Fingers pull this handle to close a pair of pruning shears. It carries the blade's steel tang. All positions are from the pivot axis with the tool shut: x to the tips, y to the palm, z = 0 the jaws' sliding plane.

- Tang: z = 0 to 3.1; holes at (−20.5, −13.5) and (−36.5, −13.5) for M3 × 14 screws and nuts; lower edge from (−17.5, −20.5) to (−45, −18.5), then level to its end at x = −73; upper edge at y = −9 under the return spring, with a spur 5.4 mm wide that rises inside it to y = −0.39.
- Return spring, 11.5 mm outside and 9.3 mm inside, along x = −28: seat at y = −9.
- Inside the spring, the hook's spur (z = −3.75 to 0, its tip flat over 3.4 mm along x) must be stopped at y = −0.39, with 375 N and some cushioning.
- Upper handle's edge: y = 4.5 at x = −44, −4 at x = −132.
- Pull: 200 N at x = −105, in thin gloves.
- The forefinger must not slide toward the jaws.
- Outdoor use, 100,000 a year.

To keep the forefinger back, the handle's lower edge swells from y = −22 at x = −65 to about −29 near x = −26.5, a guard some 7 mm deep. The rear end dips to y = −31, so that the hand does not slip off there either.

The piece is moulded in PA6-GF30, which stands rain and gives a little under a blow. It parts on the middle plane, and a single slide from the upper handle's side makes the hollow; the outside has 1° of draft and the cores 0.5° to 0.75°. Ribs of 2.5 mm stiffen the hollow without thick walls.

The tang sits in the slots of two bosses, and its tail bears on a floor at y = −18.5, well behind the screws, which shortens the lever of the fingers' pull. Next to the tang a peg 5.4 × 2.9 mm reaches up inside the spring. It locates the coil and takes the hook's spur at about 40 MPa on average. Nuts and screw heads sink into pockets in the 17 mm thickness.

The part in CadQuery (millimetres):

```python
"""Lower handle."""

import cadquery as cq
from math import cos, dist, radians, sin, tan

OVERTRAVEL = 1.5
LOWER_SCREWS = [(-20.5, -13.5), (-36.5, -13.5)]
SCREW_HOLE, HEAD_SEAT, HEAD_POCKET, NUT_SEAT, NUT_POCKET = 3.2, 5.6, 6, 5.5, 5.7
TANG_EDGE, TANG_PLAY = 4.5, 0.15  # from the screws to the spring's seat; play a side at the slot's mouth
TAIL_END = -73
TAIL_PLAY = 0.5
LOWER_PAD = -18.5
BLADE_T = 3.1
HOOK_T = 3.75
LOWER_OUTLINE = [
    [(-8, -19.5, 1.5), (-10.5, -12.5, 1.5), (-12.5, -8.5, 1.5), (-16, -6, 1.5), (-22, -5.5, 1.5), (-40, -5.5, 1.5), (-58, -6, 2), (-79, -9, 2),
     (-100, -14.5, 2), (-113, -18.5, 2), (-122, -20.5, 2), (-127, -22, 1.5), (-128.5, -24.5, 1.5), (-125, -28.5, 2.5), (-118, -31, 4),
     (-109, -29.5, 5), (-100, -26.5, 5), (-86, -23.5, 5.5), (-65, -22, 5.5), (-49, -22.5, 5), (-36, -25.5, 4), (-26.5, -29.5, 3)],
    [(-26.5, -29.5, 3), (-8, -19.5, 1.5)]]
CORNER = 1.5
HANDLE_HALF, CROWN_LEVELS, CROWN_ARC = 8.5, 9, 86
DRAFT, CORE_DRAFT, BOSS_DRAFT = 1, 0.75, 0.5
LOWER_FLOOR = [(0, -13), (-26, -25.5), (-45, -19.5), (-55, LOWER_PAD), (-73, LOWER_PAD), (-82, -19.5), (-100, -23), (-117, -27.5),
               (-127, -23)]
SOCKET_END, SOCKET_W, BOSS_W, RIB, ROOT_R, MOUTH = -45.5, 10.2, 5.5, 2.5, 0.9, 8
CELLS = 5
LOWER_CELL = (13.5, 9)
SPRING_X = -28
SPRING_Z = (BLADE_T - HOOK_T) / 2
SPRING_POCKET = 12.4
SPRING_FOOT = LOWER_SCREWS[0][1] + TANG_EDGE
PEG_W, PEG_T, PEG_ROUND, SEAT_WALL = 5.4, 2.9, 1, 3.2
PEG_TIP = (PEG_W / 2 - PEG_ROUND - SPRING_X) * tan(radians(OVERTRAVEL / 2))


def contour(outline, z, inset):
    """The outline at height z, each point drawn in by inset(its rounding), with blended corners."""
    ring = [p for run in outline for p in run[:-1]]
    moved = {}
    for before, here, after in zip(ring[-1:] + ring, ring, ring[1:] + ring[:1]):
        a, b = (cq.Vector(p[1] - q[1], q[0] - p[0], 0).normalized() for p, q in [(before, here), (here, after)])
        moved[here] = cq.Vector(here[0], here[1], z) + (a + b) * (inset(here[2]) / (1 + a.dot(b)))
    runs = []
    for run in outline:
        points = [moved[p] for p in run]
        first, last = (points[1] - points[0]).normalized(), (points[-1] - points[-2]).normalized()
        along = [0.0]
        for p, q in zip(run, run[1:]):
            along.append(along[-1] + dist(p[:2], q[:2]))
        runs.append(cq.Edge.makeSpline([points[0] + first * CORNER, *points[1:-1], points[-1] - last * CORNER],
                                       tangents=[first, last], parameters=along, scale=False))
    blends = [cq.Edge.makeSpline([a.endPoint(), b.startPoint()], tangents=[a.tangentAt(1), b.tangentAt(0)])
              for a, b in zip(runs, runs[1:] + runs[:1])]
    return cq.Wire.assembleEdges([edge for pair in zip(runs, blends) for edge in pair])


def handle_body(outline):
    """A handle's rounded outer form."""
    top, levels = radians(CROWN_ARC), []
    for k in range(CROWN_LEVELS):
        turn = top * k / (CROWN_LEVELS - 1)
        z, fall = HANDLE_HALF * sin(turn) / sin(top), (1 - cos(turn)) / (1 - cos(top))
        levels.append(contour(outline, z, lambda rounding: z * tan(radians(DRAFT)) + fall * (1 + fall) / 2 * rounding))
    return cq.Workplane(obj=cq.Solid.makeLoft(levels)).mirror("XY", union=True)


def sharp_block(workplane, centre, length, width, depth, draft):
    """A rectangle extruded with drafted sides and sharp corners."""
    sections = []
    for z in (0, depth):
        inset = z * tan(radians(draft))
        section = cq.Sketch().rect(length - 2 * inset, width - 2 * inset)
        sections.append(section.moved(cq.Location(cq.Vector(centre[0], centre[1], z))))
    return workplane.placeSketch(*sections).loft()


def rounded_block(workplane, centre, length, width, depth, draft, rounding):
    """A rectangle with rounded corners, extruded with drafted sides."""
    section = cq.Sketch().rect(length, width).vertices().fillet(rounding).reset()
    section = section.moved(cq.Location(cq.Vector(centre[0], centre[1], 0)))
    return workplane.placeSketch(section).extrude(depth, taper=draft)


def peg():
    """What a handle puts into the spring, beside its tang's spur"""
    seat = cq.Workplane("ZX", origin=(SPRING_X, SPRING_FOOT, -SEAT_WALL / 2))
    return rounded_block(seat, (0, 0), PEG_T, PEG_W, abs(SPRING_FOOT) - PEG_TIP, BOSS_DRAFT, PEG_ROUND)


def space_above(floor):
    """All that lies between a floor, with its bends rounded, and the mouth."""
    corners = [*floor, (floor[-1][0], MOUTH), (floor[0][0], MOUTH)]
    profile = cq.Wire.makePolygon([cq.Vector(x, y, -HANDLE_HALF) for x, y in corners], close=True)
    bends = [v for v in profile.Vertices() if floor[-1][0] + 1 < v.X < floor[0][0] - 1]
    profile = profile.fillet2D(1.5, bends)
    return cq.Workplane(obj=cq.Solid.extrudeLinear(profile, [], cq.Vector(0, 0, 2 * HANDLE_HALF)))


def floored(room, depth):
    """A room ended at its floor, with a fillet around the floor."""
    return (
        room.intersect(depth)
        .faces()
        .filter(lambda face: face.normalAt().y < -0.5)
        .edges()
        .filter(lambda edge: edge.geomType() != "LINE" or abs(edge.Center().z) > 1)
        .fillet(ROOT_R)
    )


def lower_hollow():
    """Tang socket, tail slot, spring pocket and ribbed cells of the handle"""
    mouth = cq.Workplane("XZ", origin=(0, MOUTH, 0))
    seat = cq.Workplane("XZ", origin=(0, SPRING_FOOT, 0))
    (fore, _), (aft, _) = LOWER_SCREWS
    middle = (fore + aft) / 2

    # at the screws, slotted for the tang, and the spring's seat wall between them
    bosses = sharp_block(seat, (middle, -SEAT_WALL / 2), fore - aft, SEAT_WALL, 20, -BOSS_DRAFT)
    for x in (fore, aft):
        bosses = bosses.union(sharp_block(seat, (x, 0), BOSS_W, 2 * HANDLE_HALF, 20, -BOSS_DRAFT))
    bosses = bosses.cut(sharp_block(cq.Workplane("XZ", origin=(0, SPRING_FOOT + 1, 0)), (middle, BLADE_T / 2),
                                    fore - aft + 2 * BOSS_W, BLADE_T + 2 * TANG_PLAY, 22, BOSS_DRAFT))

    depth = space_above(LOWER_FLOOR)

    # slot through the ribs for the tang's tail
    tail = rounded_block(mouth, ((TAIL_END + SOCKET_END) / 2, BLADE_T / 2), SOCKET_END - TAIL_END + 5,
                         BLADE_T + 2 * TAIL_PLAY, 40, BOSS_DRAFT, 1.5).intersect(depth)

    room = floored(rounded_block(mouth, (SOCKET_END / 2, 0), -SOCKET_END, SOCKET_W, 40, CORE_DRAFT, 1.5), depth)
    for k in range(1, CELLS + 1):
        x = SOCKET_END + LOWER_CELL[0] / 2 - k * (LOWER_CELL[0] + RIB)
        room = room.union(floored(rounded_block(mouth, (x, 0), *LOWER_CELL, 40, CORE_DRAFT, 1.5), depth))

    pocket_depth = MOUTH - SPRING_FOOT
    pocket = cq.Solid.makeCone(
        SPRING_POCKET / 2,
        SPRING_POCKET / 2 - pocket_depth * tan(radians(CORE_DRAFT)),
        pocket_depth,
        cq.Vector(SPRING_X, MOUTH, SPRING_Z),
        cq.Vector(0, -1, 0),
    )
    return room.union(tail).cut(bosses).union(cq.Workplane(obj=pocket))


def screw_holes(screws):
    """Through holes with a nut pocket in front and a head pocket behind."""
    holes = cq.Workplane("XY").pushPoints(screws).circle(SCREW_HOLE / 2).extrude(HANDLE_HALF, both=True)
    heads = cq.Workplane("XY", origin=(0, 0, -HEAD_SEAT)).pushPoints(screws).circle(HEAD_POCKET / 2).extrude(-4)
    holes = holes.union(heads)
    corner = NUT_POCKET / 2 / cos(radians(30))
    hexagon = [(corner * cos(radians(turn)), corner * sin(radians(turn))) for turn in range(0, 360, 60)]
    for x, y in screws:
        holes = holes.union(cq.Workplane("XY", origin=(x, y, NUT_SEAT)).polyline(hexagon).close().extrude(4))
    return holes


result = (
    handle_body(LOWER_OUTLINE)
    .cut(lower_hollow())
    .cut(screw_holes(LOWER_SCREWS))
    .union(peg())
)
```
